An angle sensor reads a small magnet that turns with a motor shaft. Design the part that holds the magnet on the shaft's end.

- Magnet: 6 mm across, 1.5 mm thick, magnetised across its diameter, bonded in.
- Shaft: steel, 8 mm across at this end, with a 4 mm hole, 5.5 mm deep, in its end face. Bonded as well.
- Sensor: its die lies on the axis, 5.3 mm from the shaft's end face, and wants the magnet's face 2.5 mm away.
- A ball bearing sits on the 8 mm seat and should come off without disturbing the magnet.

Steel close behind the magnet draws off part of its field, and the sensor has little field to spare. Speed is up to 2,000 rpm, temperature up to 85 °C. The magnet must run centred. Quantity: 2,000 a year.

The holder must not touch the field itself, so steel is out. Brass C360 is non-magnetic and turns cleanly to small fits, and every surface here is round.

The sensor's place sets the length: 5.3 - 2.5 = 2.8 mm from shaft to magnet face. The magnet takes 1.5 mm of that, which leaves 1.3 mm of brass to keep it off the steel shaft.

The head is 7.8 mm across, just under the 8 mm seat, so the bearing slides off over it. That leaves a wall of almost 0.9 mm round the magnet. The pocket is 6.05 mm and the stem 3.95 mm, each with 0.05 mm for glue, which is close enough to centre the magnet. The stem is 4 mm long in a 5.5 mm hole, so the head seats on the shaft and surplus glue has somewhere to go.

The part in FreeCAD (millimetres):

```python
"""Magnet holder; heights from the magnet's face, stem up. The shaft's end face lies at 2.8."""

import FreeCAD as App
import Part
from FreeCAD import Vector

EDGE = 0.3  # broken edges and small lead-ins
GLUE_PLAY = 0.05  # on the diameter of each bonded seat: added to the pocket, taken off the stem
MAGNET_D, MAGNET_H = 6, 1.5  # 2.5 from the angle sensor's die, with the steel shaft behind it, it gives 41 mT, and 31 to 48 within tolerances and heat; the sensor wants 30 to 50
HOLDER_D, HOLDER_L, STEM_D, STEM_L = 7.8, 2.8, 4, 4


def chamfered(corners):
    """Points (radius, 0, height) through corners (diameter, height) or (diameter, height, chamfer)."""
    points, outline = [Vector(c[0] / 2, 0, c[1]) for c in corners], []
    for k, (corner, at) in enumerate(zip(corners, points)):
        neighbours = (points[k - 1], points[(k + 1) % len(points)])
        outline += [at + (other - at).normalize() * corner[2] for other in neighbours] if len(corner) > 2 else [at]
    return outline


def half_section(*corners):
    """A face to revolve about z."""
    outline = chamfered(corners)
    return Part.Face(Part.makePolygon(outline + outline[:1]))


pocket, stem = MAGNET_D + GLUE_PLAY, STEM_D - GLUE_PLAY
holder = half_section((0, MAGNET_H), (pocket, MAGNET_H), (pocket, 0, EDGE), (HOLDER_D, 0), (HOLDER_D, HOLDER_L), (stem, HOLDER_L),
                      (stem, HOLDER_L + STEM_L, EDGE), (0, HOLDER_L + STEM_L)).revolve(Vector(0, 0, 0), Vector(0, 0, 1), 360)

result = holder
Part.show(result)
```
